Each of a robot's two main gearheads stands on a flange, 12 mm thick, that swings about a fixed dowel to set the gear mesh. Your part does the setting. It sits at the flange's other end, 148 mm from the pivot, with the pinion halfway between.

There a 6 mm dowel stands up from the base plate, inside a slot in the flange that is 16 mm wide and 18 mm long. The slot points at the pivot. The fitter must be able to move the pinion by at least 0.2 mm each way, finely and by hand from above, with nothing standing proud of the flange. Once the mesh is right, four separate screws clamp the flange and take the gear forces, and the part is locked for good. Quantity: 600 a year, two per robot.

Turning a bush whose bore is off centre gives a fine movement with no thread or wedge. The pinion lies halfway to the pivot, so it moves half as far as the flange's end. A throw of 0.5 mm gives it 0.25 mm each way, over the 0.2 mm asked.

The bush is 15.97 mm across, 0.03 mm less than the slot's width, and 12 mm long, flush with the flange. The slot's extra length takes up the sideways part of the throw. The bore is 6.03 mm, so that the bush turns on its dowel by hand. Two 2 mm holes, 11 mm apart and 4 mm deep, take a pin spanner from above.

It is turned from 42CrMo4, and the bore is drilled and reamed off centre in a jig. The bore's small play leaves a film for retaining compound, which locks the setting.

CAD program (OpenSCAD, mm):

```openscad
// Eccentric bush.

$fn = 96;

EDGE = 0.5;  // lead-in chamfer; all other edges are broken by hand and drawn sharp
PILOT = 0.03;
DOWEL_D = 6;

DRIVE_FLANGE_T = 12;
ECCENTRIC_D = 16;
ECCENTRIC_THROW = 0.5;

REAMED_D = DOWEL_D + 0.03;
REAMED_LEAD = 0.3;
PIN_HOLE_D = 2;
PIN_HOLE_DEPTH = 4;
PIN_HOLE_Y = 5.5;

eps = 0.01;

module eccentric() {
    r = (ECCENTRIC_D - PILOT) / 2;
    rotate_extrude()
        polygon([
            [0, 0],
            [r - EDGE, 0],
            [r, EDGE],
            [r, DRIVE_FLANGE_T - EDGE],
            [r - EDGE, DRIVE_FLANGE_T],
            [0, DRIVE_FLANGE_T]
        ]);
}

// Through hole with a lead-in at its upper end, z = 0
module reamed_hole(d, depth) {
    r = d / 2;
    translate([0, 0, -depth - eps])
        cylinder(r = r, h = depth + 2 * eps);
    translate([0, 0, -REAMED_LEAD])
        cylinder(r1 = r, r2 = r + REAMED_LEAD + eps, h = REAMED_LEAD + eps);
}

// Blind hole with a drill point, down from z = 0
module drilled_hole(d, depth) {
    r = d / 2;
    rotate_extrude()
        polygon([
            [0, -depth - r * tan(20)],
            [r, -depth],
            [r, eps],
            [0, eps]
        ]);
}

difference() {
    eccentric();

    translate([ECCENTRIC_THROW, 0, DRIVE_FLANGE_T])
        reamed_hole(REAMED_D, DRIVE_FLANGE_T);

    // for a pin spanner
    for (side = [1, -1])
        translate([0, side * PIN_HOLE_Y, DRIVE_FLANGE_T])
            drilled_hole(PIN_HOLE_D, PIN_HOLE_DEPTH);
}
```
